All supplies of a welding robot enter through the back of its base. Lay out the plate that closes the opening and holds the connectors. Datum: centre of the opening.

**Opening:** 160 x 122 mm, with M5 threads at x = ±88 and y = -68, 0 and 68. The plate may be up to 200 x 165 mm.

**Outside**
- Power connector: cutout 82 x 35, flange 113 x 43, M4 on 103 x 32 mm
- Welding socket: 30 mm neck with a key 4 mm wide and 2 mm high, 42 mm flange; its plug is twisted hard
- Two M20 sockets, 30 mm flanges
- One M12 gas union
- Battery box, 56 x 38 mm, plain 12 mm neck, two M4 66 mm apart

**Inside**
- Circuit board, 56 x 34 mm, on M3 standoffs, 46 x 24 mm apart
- Cable strut, two M4 18 mm apart

An M5 earth stud must bond the plate to the robot. The shop air carries dust and spatter. 1,500 a year.

The job is to fit six fittings and a board into 160 x 122 mm and still get a spanner on the nuts.

The two big ones share the bottom row: power at (26, -36), welding at (-55, -36), with 3.5 mm between their flanges. Sockets and gas union sit in the middle row at y = 4. The battery box takes the top on one side, and the board the other side behind the plate.

The plate is 4 mm steel, 190 x 154 mm. That thickness gives an M4 nearly six threads, so connector, battery box and standoffs screw straight into it and need no nuts inside the base. The welding socket's hole has a notch for its key, which takes the twist of the plug.

All openings are laser-cut, and the tapped holes are drilled in a jig. Zinc instead of paint keeps the surface conductive for the earth stud at (68, 6).

CAD program (FreeCAD, mm):

```python
"""Connector panel.

The origin is the centre of the opening, on the plate's outer face. Z points into the robot and y up, so x runs to the left when seen from outside.
"""

import FreeCAD as App
import Part
from FreeCAD import Vector

CLEAR = {3: 3.4, 4: 4.5, 5: 5.5, 6: 6.6, 8: 9, 10: 11, 12: 13.5, 16: 18}
PANEL_W, PANEL_H, PANEL_T = 190, 154, 4
PANEL_SCREWS = [(y, z) for y in (-88, 88) for z in (-68, 0, 68)]
POWER_AT, SIGNAL_AT, WELD_AT, FEED_AT, GAS_AT, BATTERY_AT, BOARD_AT = (26, -36), (42, 4), (-55, -36), (-52, 4), (10, 4), (-31, 42), (38, 39)  # on the panel
EARTH_AT = (68, 6)
POWER_CUT = (82, 35)
POWER_SCREWS = (103, 32)
ROUND_CUT = 20
UNION_CUT = 12
WELD_CUT = 30
WELD_KEY = (4, 2)
BATTERY_SCREWS = 66
BOARD_HOLES = [(-23, -12), (23, -12), (-23, 12), (23, 12)]


def oblong(w, h, r, x=0, y=0, z=-1, height=PANEL_T + 2):
    """A block centred on (x, y), with its upright edges rounded."""
    block = Part.makeBox(w, h, height, Vector(x - w / 2, y - h / 2, z))
    upright = [e for e in block.Edges if e.BoundBox.ZLength > height / 2]
    return block.makeFillet(r, upright)


def holes(points, d):
    return [Part.makeCylinder(d / 2, PANEL_T + 2, Vector(x, y, -1)) for x, y in points]


def pair(centre, span):
    return [(centre[0] + s * span / 2, centre[1]) for s in (-1, 1)]


def weld_key(side, play=0):
    """The key on the welding socket's neck takes the twist of the plug."""
    return oblong(WELD_KEY[0] + play, 2 * WELD_KEY[1] + play, 0.5, WELD_AT[0], WELD_AT[1] + side * WELD_CUT / 2)


BOARD_POSTS, STRUT_SCREWS = [(BOARD_AT[0] + x, BOARD_AT[1] + y) for x, y in BOARD_HOLES], pair((-18, 6), 18)
POWER_HOLES = [p for s in (-1, 1) for p in pair((POWER_AT[0], POWER_AT[1] + s * POWER_SCREWS[1] / 2), POWER_SCREWS[0])]

panel = oblong(PANEL_W, PANEL_H, 8, z=0, height=PANEL_T)

cuts = holes(PANEL_SCREWS + [EARTH_AT], CLEAR[5]) + holes(STRUT_SCREWS, CLEAR[4])
cuts += holes([SIGNAL_AT, FEED_AT], ROUND_CUT + 0.3) + holes([GAS_AT, BATTERY_AT], UNION_CUT + 0.3)
cuts += [oblong(*POWER_CUT, 2, *POWER_AT)]
cuts += holes([WELD_AT], WELD_CUT + 0.3) + [weld_key(1, 0.3)]

# tapped holes, at the thread's nominal diameter
cuts += holes(POWER_HOLES + pair(BATTERY_AT, BATTERY_SCREWS), 4) + holes(BOARD_POSTS, 3)

result = panel.cut(cuts).removeSplitter()
Part.show(result)
```
